Between a piezo stack and the lever it drives, this piece passes on up to 1,600 N while the lever's face tilts by 6.2 mrad and the stack stays straight. Measured from the stack's 10 x 10 mm end, to which it is bonded, the lever's flat of hardened steel (yield 1,170 MPa) is 11.5 mm ahead, and a fixed wall with an 8.5 mm hole on the axis fills the space from 3 to 9.5 mm. The stack moves less than 0.1 mm. The ceramic must not be bent or loaded at its edges, and no grease is allowed. Yearly need: 300.

A flat end would load one edge as soon as the lever tilts, so the tip is a crown that rolls. Its radius is 50 mm: at 1,600 N the contact is 1.6 mm wide and its peak pressure about 1,140 MPa, which the lever's flat stands. A 10 mm radius would raise that to some 3,300 MPa and dent it. Rolling shifts the contact by 50 x 0.0062 = 0.3 mm, well inside the 3.5 mm crown.

Behind the crown a taper widens to an 8 mm stem, with 0.25 mm of air round it in the hole. A square plate, 2.5 mm thick, covers the stack's whole end and spreads the force. The 0.5 mm fillet under it stops just where the wall begins.

Square 10 mm bar of 440C gives the plate for nothing; the rest is turned. After hardening to 56 HRC, the crown and the bonded face are ground.

The model, in OpenSCAD:

```openscad
// Nose cap.

$fn = 96;

EDGE = 0.5;  // fillet at the foot of the stem
STACK_W = 10;
NOSE_L = 11.5;
CAP_T = 2.5;
STEM_D = 8;
TAPER_L = 4.5;
CROWN_D = 3.5;
CROWN_R = 50;  // the crown rolls on the lever's flat, in the plane of the hinge
eps = 0.01;

crown_a = asin(CROWN_D / 2 / CROWN_R);
foot_steps = 24;
crown_steps = 8;

module nose() {
    rotate_extrude()
        polygon(concat(
            [[0, CAP_T - eps], [STEM_D / 2 + EDGE, CAP_T - eps]],
            // fillet between cap and stem
            [for (i = [0 : foot_steps])
                let (a = 270 - 90 * i / foot_steps)
                [STEM_D / 2 + EDGE + EDGE * cos(a), CAP_T + EDGE + EDGE * sin(a)]],
            [[STEM_D / 2, NOSE_L - TAPER_L]],
            // crown
            [for (i = [0 : crown_steps])
                let (a = crown_a * (1 - i / crown_steps))
                [CROWN_R * sin(a), NOSE_L - CROWN_R * (1 - cos(a))]]
        ));
}

union() {
    translate([-STACK_W / 2, -STACK_W / 2, 0])
        cube([STACK_W, STACK_W, CAP_T]);
    nose();
}
```
